A paper tube sits on a thin nozzle, 7.9 mm across, while it is filled. This slider presses a rubber pad against the paper from behind and is drawn back to free the tube. Distances are behind the nozzle's axis unless stated, in mm.

- Pad: 4 × 4 and 2 thick, glued to the slider's front at 5.95.
- Channel: 4.4 wide, floor 3.7 below the axis, ceiling 4.8 above. Its right wall is open from 29.7 to 37.5.
- A fixed wall from 11 to 13.2 has a window 2.5 high above the axis.
- Spring: 4.2 outside, 3.2 inside, 12 long fitted, on a seat at 54, slotted 3 wide. It gives 5 N on the paper and 7.5 N drawn back.
- A press bar moving backwards arrives at 30.4 and must draw the slider back 2.5. Its end lies 14.65 to the right of the slider's centreline.

Dry indoor use; 50,000 a year.

The loads are small and the slider runs dry, so a PA6 moulding does the whole job in one piece.

The body is 4 mm wide and 8.1 mm high, which leaves 0.2 mm each side in the channel. For its first 7.85 mm the top is lowered to 2 mm above the axis, so that it passes the window with 0.5 mm to spare.

A side arm reaches 18 mm from the centreline, overlapping the press bar's end by more than 3 mm. Its front face is at 30.4 mm, where the bar arrives. It is 3.2 mm thick: 7.5 N at its tip, 16 mm from the body, gives 120 N mm and about 9 MPa.

At the back a 2.8 mm rod carries the spring. It is 15 mm long, longer than the spring, so the coils can't buckle or slip off. A slot 1.5 mm wide, cut down from the top to the height of the nozzle's axis, leaves walls of about 1.25 mm beside it. Below it the body stays solid, 4 mm wide and 3.6 mm high, and so does the front 11 mm, so the part doesn't cool evenly. The solid parts cool last and can sink, which at the sides only adds to the play. The mould's gate belongs at the solid front, and the holding time must suit 4 mm, not 1.25 mm.

The model, in FreeCAD:

```python
"""Retainer."""

import FreeCAD as App
import Part
from FreeCAD import Vector
from math import cos, radians, sin, sqrt, tan

DECK = 78
WALL = 2.2
CEILING = DECK - WALL
MID = -11  # middle of the press bar
RECESS_Y = -27
AXIS_Y, AXIS_Z, CHAMBER_L, CHAMBER_H = -38, 71, 73, 7.4  # the nozzle's axis, and the chamber that the press bar moves in
LEFT = MID - CHAMBER_L / 2
FLOOR = AXIS_Z - CHAMBER_H / 2
NOZZLE_D = 7.9
RETAINER_X, RETAINER_W, PAD_T, RETAINER_LIFT, SPRING_SEAT, SPRING_L = -62, 4, 2, 2.5, 16, 12
PAD_Y = AXIS_Y + NOZZLE_D / 2 + PAD_T
SHAFT_Y = 32
SHAFT_Z = 73
SWING = 90
CRANK_L = 12
CRANK_REST = -14
LINK_L = 27
COMPACTOR_BACK = 20.5


def toggle(angle):
    """The y and z of the pin on the crank that moves the press bar, and the y of the bar's own pin, at a crank angle."""
    y, z = SHAFT_Y - CRANK_L * cos(radians(angle)), SHAFT_Z + CRANK_L * sin(radians(angle))
    return y, z, y - sqrt(LINK_L**2 - (z - AXIS_Z) ** 2)


WRIST_Y = toggle(CRANK_REST)[2]
PACK_STROKE = toggle(CRANK_REST + SWING)[2] - WRIST_Y
OPEN_BACK = AXIS_Y + COMPACTOR_BACK + PACK_STROKE


def section(corners, z):
    """A closed wire at height z through square corners, each given as x, y and fillet radius."""
    points = [Vector(x, y, z) for x, y, _ in corners]
    count = len(points)
    rounds = []
    for i, (_, _, radius) in enumerate(corners):
        before = (points[i - 1] - points[i]).normalize()
        after = (points[(i + 1) % count] - points[i]).normalize()
        middle = points[i] + (before + after) * (radius * (1 - sqrt(0.5)))
        rounds.append((points[i] + before * radius, middle, points[i] + after * radius))

    edges = []
    for i, (start, middle, end) in enumerate(rounds):
        if corners[i][2] > 0:
            edges.append(Part.Arc(start, middle, end).toShape())
        edges.append(Part.LineSegment(end, rounds[(i + 1) % count][0]).toShape())
    return Part.Wire(edges)


def make_retainer():
    """Pinches the paper on the nozzle; the withdrawing press bar (compactor) draws it back by its side arm.

    The origin is on the slider's front and centreline, level with the nozzle's axis and 5.95 behind it; y points backwards, z up.
    """
    half, catch = RETAINER_W / 2, OPEN_BACK - RETAINER_LIFT - PAD_Y
    reach, back = LEFT + 3.5 - RETAINER_X, SPRING_SEAT - SPRING_L - PAD_Y

    def plan(z):
        inset = abs(z) * tan(radians(1))
        corners = [
            (-half + inset, inset, 0),
            (half - inset, inset, 0),
            (half - inset, catch + inset, 0.5 + inset),
            (reach - inset, catch + inset, 0),
            (reach - inset, catch + 3.2 - inset, 0),
            (half - inset, catch + 3.2 - inset, 0.5 + inset),
            (half - inset, back - inset, 0),
            (-half + inset, back - inset, 0),
        ]
        return section(corners, z)

    upper = Part.makeLoft([plan(0), plan(CEILING - 0.3 - AXIS_Z)], True, True)
    lower = Part.makeLoft([plan(0), plan(FLOOR + 0.1 - AXIS_Z)], True, True)

    recess_end = RECESS_Y + WALL + 0.6 - PAD_Y
    recess_side = Part.makePolygon([
        Vector(-3, -1, 5),
        Vector(-3, recess_end, 5),
        Vector(-3, recess_end - 3 * tan(radians(3)), 2),
        Vector(-3, -1, 2),
        Vector(-3, -1, 5),
    ])
    recess = Part.Face(recess_side).extrude(Vector(6, 0, 0))

    slot_end = back - 2
    slot_depth = CEILING - AXIS_Z

    def slot_plan(z):
        inset = (slot_depth - z) * tan(radians(1))
        side, radius = 1.5 / 2 - inset, 0.5 - inset
        corners = [
            (-side, 11 + inset, radius),
            (side, 11 + inset, radius),
            (side, slot_end - inset, radius),
            (-side, slot_end - inset, radius),
        ]
        return section(corners, z)

    slot = Part.makeLoft([slot_plan(0), slot_plan(slot_depth)], True, True)

    post = Part.makeCylinder(2.8 / 2, SPRING_L + 4, Vector(0, back - 1, 0), Vector(0, 1, 0))

    return upper.fuse(lower).cut(recess).cut(slot).fuse(post).removeSplitter()


result = make_retainer()
Part.show(result)
```
